When an installer pushes the grid plug into an inverter, its five contacts are pushed back into the case, and this part must hold them in their socket; allow 15 N a contact, an assumed figure. Measured from the socket's axis, the contacts stand on a 22 mm circle, 72° apart, with the backs of their 7 mm collars flush with the socket's rear face; a wire barrel 4.6 mm thick and 7 mm long rises from each, with its lead already fastened and an M4 ring lug on the lead's far end. One 2.9 mm tapping screw in the centre is available, the socket is 44 mm across, neighbouring contacts are at 400 V and need 6.3 mm of creepage, and 100,000 are needed a year.

The leads are on before this part is fitted, so closed holes won't do. I use a disc 28 mm across with five slots open at the rim: each lead is laid into its slot from outside, and the disc slides down onto the collars.

The slots are 4.9 mm wide, 0.3 more than the barrels. About 13 mm² of disc then still stands behind each 7 mm collar. Along the disc's underside, neighbouring collars are 12.9 − 7 = 5.9 mm apart, so a flat underside would miss the 6.3 mm of creepage by 0.4. It therefore has five radial grooves, one midway between each two slots, 1.8 mm wide and 0.5 mm deep, from 6 mm off the axis out to the rim. Dirt can bridge a groove narrower than 1.5 mm, which then doesn't count; 1.8 leaves room for the moulding's tolerance. The path through a groove is 5.9 + 2 × 0.5 = 6.9 mm, and round its inner end over 7 mm. The socket itself needs none, as its contacts stand in separate bosses with air between them.

One screw through a 3.3 mm hole holds it all, so the disc bends round the screw's 5.5 mm head. Five contacts at 15 N give 75 N at a lever of 11 − 2.75 = 8.25 mm. On a ring 17.3 mm long and 2 mm thick that is 75 × 8.25 / (17.3 × 2² / 6) = 54 MPa. Glass-filled PA6 stands that, so 2 mm is enough; the grooves begin 6 mm off the axis, clear of that ring. It is moulded in two plain halves.

The model, in CadQuery:

```python
"""Pin lock. Screwed to the socket's back between the leads, it stands behind the pins' collars and takes the push of the plug."""

from math import hypot

import cadquery as cq

ROOT_R = 0.6  # rounds the corners at the slots' mouths
CLEAR = {2.2: 2.6, 2.9: 3.3, 3: 3.4, 4: 4.5, 5: 5.5}
BARREL_D = 4.6
LOCK_T = 2
HOLE_PLAY = 0.3
AC_PIN_CIRCLE = 22
AC_LOCK_D = 28
GROOVE_W = 1.8  # under 1.5 it wouldn't count as creepage
GROOVE_DEPTH = 0.5
GROOVE_START = 6  # from the axis

slot_w = BARREL_D + HOLE_PLAY

lock = (
    cq.Workplane("XY")
    .transformed(rotate=(0, 0, 54))  # x axis through a pin
    .circle(AC_LOCK_D / 2)
    .circle(CLEAR[2.9] / 2)
    .extrude(LOCK_T)
    # a slot from each pin out through the rim
    .polarArray(AC_PIN_CIRCLE / 2 * 1.5, 0, 360, 5)
    .slot2D(AC_PIN_CIRCLE / 2 + slot_w, slot_w)
    .cutThruAll()
)

# slot mouths at the rim
lock = (
    lock.edges("|Z")
    .filter(lambda e: hypot(e.Center().x, e.Center().y) > AC_LOCK_D / 2 - 0.01)
    .fillet(ROOT_R)
)

# creepage grooves in the underside, from GROOVE_START out through the rim
lock = lock.cut(
    cq.Workplane("XY")
    .transformed(rotate=(0, 0, 90))  # x axis midway between two pins
    .polarArray(AC_LOCK_D / 2, 0, 360, 5)
    .rect(AC_LOCK_D - 2 * GROOVE_START, GROOVE_W)
    .extrude(GROOVE_DEPTH)
)

result = lock
```
